This frame travels along a reel's drum, lays a 9 mm cable and measures it. Places, in mm: x from its middle, then (back, below) from the guide rod's axis.

- Linear bearing on top, seat 19 below: M4 at x ±30, 18 before and behind the rod.
- Screw nut underneath, seat 133 below: M5 at x 16, 48 back, and x −16, 18 back.
- Two upright guide rollers, 21 across, 77 long, on M6 bolts at x ±17, 15 forward.
- Measuring wheel, 40 across, axis (32, 87). Encoder on the −x side: 20 pilot, M3 on a 42 square. Bush, 10 outside, on the other.
- Press roller's arm: 6 mm shoulder screw as pivot at (8, 50), its M5 end in the −x wall, its head, 10 across, put in through the other. Roller axle at (32, 50), head 10 across, may move 2 up or down. Spring at x −19, 53 back, adjustable from above.
- Sideways cable pull 130 N. Wet. 200 a year.

Rod above, screw below and cable between ask for a closed frame, milled from one block of 6061 so that all axes keep their places.

Top and bottom arms are 18 mm thick. They hold each roller bolt at both ends and leave depth for the M4 and M5 threads. Between them a window, 54 by 78 mm, lets the cable through.

The side walls are 5 mm thick and begin 28 mm behind the front face. Ahead of that the sides are open, which frees the rollers.

At the top the frame widens from 64 to 76 mm. Without this the M4 threads at ±30 would break out of its side.

The press roller needs no extra stop: its 10 mm axle head moves in a 14 mm hole in the wall, which gives exactly 2 mm each way. An M10 thread, 10 mm deep from above, takes the spring's adjusting screw; below it an 8.5 mm hole lets the spring through the top arm.

CAD program (CadQuery, mm):

```python
"""Carriage. y runs back from the reel's front and z up from the floor; the guide rod's axis lies at y = 72, z = 458."""

import cadquery as cq

SIDES = (1, -1)  # the +x side, then the -x side
PITCH = {2: 0.4, 2.5: 0.45, 3: 0.5, 4: 0.7, 5: 0.8, 6: 1, 8: 1.25, 10: 1.5, 12: 1.5, 16: 1.5, 20: 1.5}  # from M12 they are gland threads
CORE = {2: 1.6, 2.5: 2.05, 3: 2.5, 4: 3.3, 5: 4.2, 6: 5, 8: 6.8, 10: 8.5, 12: 10.5, 16: 14.5, 20: 18.5}
CLEAR = {2: 2.4, 2.5: 2.9, 3: 3.4, 4: 4.5, 5: 5.5, 6: 6.6, 8: 9, 10: 10.5}
BUSH_D = 10
TETHER_D = 9
GUIDE_Y = 72
SCREW_Y = 105
CARRIAGE_HALF, CARRIAGE_HEAD, CARRIAGE_FROM, CARRIAGE_TO, CARRIAGE_LOW, CARRIAGE_TOP, CARRIAGE_ARM = 32, 38, 44, 135, 325, 439, 18
ROLLER_NUT_Z = 426
CARRIAGE_WALL = 5
CARRIAGE_WALL_FROM = 72
ROLLER_X = 17
ROLLER_Y = 57
SLIDER_SCREWS, NUT_SCREWS = [(a * 30, GUIDE_Y + b * 18) for a in SIDES for b in SIDES], [(a * 16, SCREW_Y + a * 15) for a in SIDES]
COUNTER_Y, COUNTER_Z, COUNTER_D, PINCH_D = 104, 371, 40, 16
PINCH_Z = COUNTER_Z + (COUNTER_D + PINCH_D) / 2 + TETHER_D
PINCH_PIVOT_Y = 80
PINCH_TRAVEL = 2
PINCH_SPRING = (-19, 125)
ENCODER_SCREWS = [(a * 21, b * 21) for a in SIDES for b in SIDES]


def block(xs, ys, zs):
    return cq.Workplane("XY").box(xs[1] - xs[0], ys[1] - ys[0], zs[1] - zs[0], centered=False).translate((xs[0], ys[0], zs[0]))


def bore(body, plane, face, way, spots, *steps):
    """Round holes in the face at that offset from the plane, which looks along way (1 or -1); each step is (diameter, depth)."""
    for d, depth in steps:
        body = body.cut(cq.Workplane(plane).workplane(offset=face).pushPoints(spots).circle(d / 2).extrude(-way * depth))
    return body


def tap(body, plane, face, way, spots, m, depth):
    """Blind tapped holes, drilled two pitches deeper than the thread."""
    return bore(body, plane, face, way, spots, (m, depth), (CORE[m], depth + 2 * PITCH[m]))


SHOULDER = {6: (5, 9.5, 10, 4.5, 3), 8: (6, 11, 13, 5.5, 4), 10: (8, 13, 16, 7, 5)}  # ISO 7379: thread, its length, head across, high, key


def turned_about(centre, spots):
    return [(centre[0] + a, centre[1] + b) for a, b in spots]


WINDOW_LOW, WINDOW_HIGH, CARRIAGE_STEP = CARRIAGE_LOW + CARRIAGE_ARM, CARRIAGE_TOP - CARRIAGE_ARM, CARRIAGE_TOP - 12
ROLLERS = [(s * ROLLER_X, ROLLER_Y) for s in SIDES]


def make_carriage():
    inside = CARRIAGE_HALF - CARRIAGE_WALL
    front = [(s * x, z) for s in SIDES for x, z in ((CARRIAGE_HALF, CARRIAGE_LOW), (CARRIAGE_HALF, CARRIAGE_STEP), (CARRIAGE_HEAD, CARRIAGE_STEP), (CARRIAGE_HEAD, CARRIAGE_TOP))[::s]]
    window = block((-inside, inside), (CARRIAGE_FROM, CARRIAGE_TO), (WINDOW_LOW, WINDOW_HIGH)).edges("|Y").fillet(6.5)
    nuts = block((-ROLLER_X - 9, ROLLER_X + 9), (CARRIAGE_FROM, ROLLER_Y + 8), (ROLLER_NUT_Z, ROLLER_NUT_Z + 9)).edges("|Y").fillet(2.5)
    carriage = (
        cq.Workplane("XZ", origin=(0, CARRIAGE_TO, 0))
        .polyline(front)
        .close()
        .extrude(CARRIAGE_TO - CARRIAGE_FROM)
        .edges("|Y")
        .edges("<Z or >Z")
        .fillet(2)
        .cut(window)
        .cut(block((-CARRIAGE_HEAD, CARRIAGE_HEAD), (CARRIAGE_FROM, CARRIAGE_WALL_FROM), (WINDOW_LOW, WINDOW_HIGH)))
    )
    carriage = tap(carriage, "XY", CARRIAGE_TOP, 1, SLIDER_SCREWS, 4, 9)
    carriage = tap(carriage, "XY", CARRIAGE_LOW, -1, NUT_SCREWS, 5, 12)
    carriage = bore(carriage, "XY", CARRIAGE_LOW, -1, ROLLERS, (CLEAR[6], CARRIAGE_ARM))
    carriage = bore(carriage, "XY", CARRIAGE_TOP, 1, ROLLERS, (CLEAR[6], CARRIAGE_ARM))
    carriage = carriage.cut(nuts)  # for the rollers' nuts
    carriage = bore(carriage, "YZ", -CARRIAGE_HALF, -1, [(COUNTER_Y, COUNTER_Z)], (20.2, CARRIAGE_WALL))
    carriage = bore(carriage, "YZ", -CARRIAGE_HALF, -1, turned_about((COUNTER_Y, COUNTER_Z), ENCODER_SCREWS), (3, CARRIAGE_WALL + 1))
    carriage = bore(carriage, "YZ", CARRIAGE_HALF, 1, [(COUNTER_Y, COUNTER_Z)], (BUSH_D, CARRIAGE_WALL))
    carriage = bore(carriage, "YZ", -CARRIAGE_HALF, -1, [(PINCH_PIVOT_Y, PINCH_Z)], (5, CARRIAGE_WALL))
    carriage = bore(carriage, "YZ", CARRIAGE_HALF, 1, [(PINCH_PIVOT_Y, PINCH_Z)], (SHOULDER[6][2] + 0.5, CARRIAGE_WALL))  # lets the pinch arm's pivot in
    carriage = bore(carriage, "YZ", CARRIAGE_HALF, 1, [(COUNTER_Y, PINCH_Z)], (SHOULDER[6][2] + 2 * PINCH_TRAVEL, CARRIAGE_WALL + 1))  # stops the head of the roller's axle
    return bore(carriage, "XY", CARRIAGE_TOP, 1, [PINCH_SPRING], (10, 10), (CORE[10], CARRIAGE_ARM + 2))


result = make_carriage()
```
